Inside a drone, a flight controller (73 g), a radio (95 g) and a positioning receiver (35 g) sit on one level above the power board, and together press down with about 5 N in a full-thrust climb. From the aircraft's axis, the level stands on four M3 posts at (±40, ±29); the controller is fixed by M2.5 screws at (±30, ±16), the radio at (±28, 39) and (±28, 71), and the receiver, 56 x 45 mm, is taped down round (17, -55.5). Live connectors 8.2 mm tall stand on the board 10 mm below, two 5 mm battery leads rise in the corner beyond x -10, y -34, camera leads rise at x -46 to -53, y 0, and it all goes in through an opening of 134 x 166 mm with 44 mm corners, 100 times a year.

Live connectors end 1.8 mm under this level, so it should be an insulator. Phenolic laminate, 1.6 mm thick, needs no coating and carries 5 N on four posts easily. It is routed flat, with no tool to pay for.

The outline is 100 x 160 mm with 20 mm corners, which passes the opening with 3 mm at each end. One corner is cut away beyond x -10 and y -34, so the stiff battery leads rise without a bend round the edge. That still leaves about 3 mm of material beside the nearest post hole. A notch 7 mm deep and 13 mm wide lets the camera leads up at the nose side.

Holes are 3.4 mm for the posts and 2.9 mm for the units' screws, which come from below. The receiver needs none.

CAD program (CadQuery, mm):

```python
"""Avionics shelf."""

import cadquery as cq

M3_CLEAR = 3.4
M25_CLEAR = 2.9
POSTS = [(x, y) for x in (-40, 40) for y in (-29, 29)]
BOARD_NOTCH = (7, 13)
AVIONICS, AVIONICS_T, AVIONICS_R, AVIONICS_CUT = (100, 160), 1.6, 20, (-10, -34)
CARRIER_HOLES = [(x, y) for x in (-30, 30) for y in (-16, 16)]
RADIO_Y = 52
RADIO_HOLES = [(x, y) for x in (-28, 28) for y in (-13, 19)]

# way for the battery lead
battery_way = (
    cq.Workplane("XY")
    .box(*AVIONICS, AVIONICS_T, centered=(True, True, False))
    .edges("|Z")
    .fillet(5)
    .translate((AVIONICS_CUT[0] - AVIONICS[0] / 2, AVIONICS_CUT[1] - AVIONICS[1] / 2, 0))
)

# way for the gimbal's leads
gimbal_way = (
    cq.Workplane("XY")
    .box(2 * BOARD_NOTCH[0], BOARD_NOTCH[1], AVIONICS_T, centered=(True, True, False))
    .edges("|Z")
    .fillet(3)
    .translate((-AVIONICS[0] / 2, 0, 0))
)

shelf = (
    cq.Workplane("XY")
    .box(*AVIONICS, AVIONICS_T, centered=(True, True, False))
    .edges("|Z")
    .fillet(AVIONICS_R)
    .cut(battery_way)
    .cut(gimbal_way)
    .faces(">Z")
    .workplane(origin=(0, 0, 0))
    .pushPoints(POSTS)
    .hole(M3_CLEAR)
    .faces(">Z")
    .workplane(origin=(0, 0, 0))
    .pushPoints(CARRIER_HOLES + [(x, RADIO_Y + y) for x, y in RADIO_HOLES])
    .hole(M25_CLEAR)
)

result = shelf
```
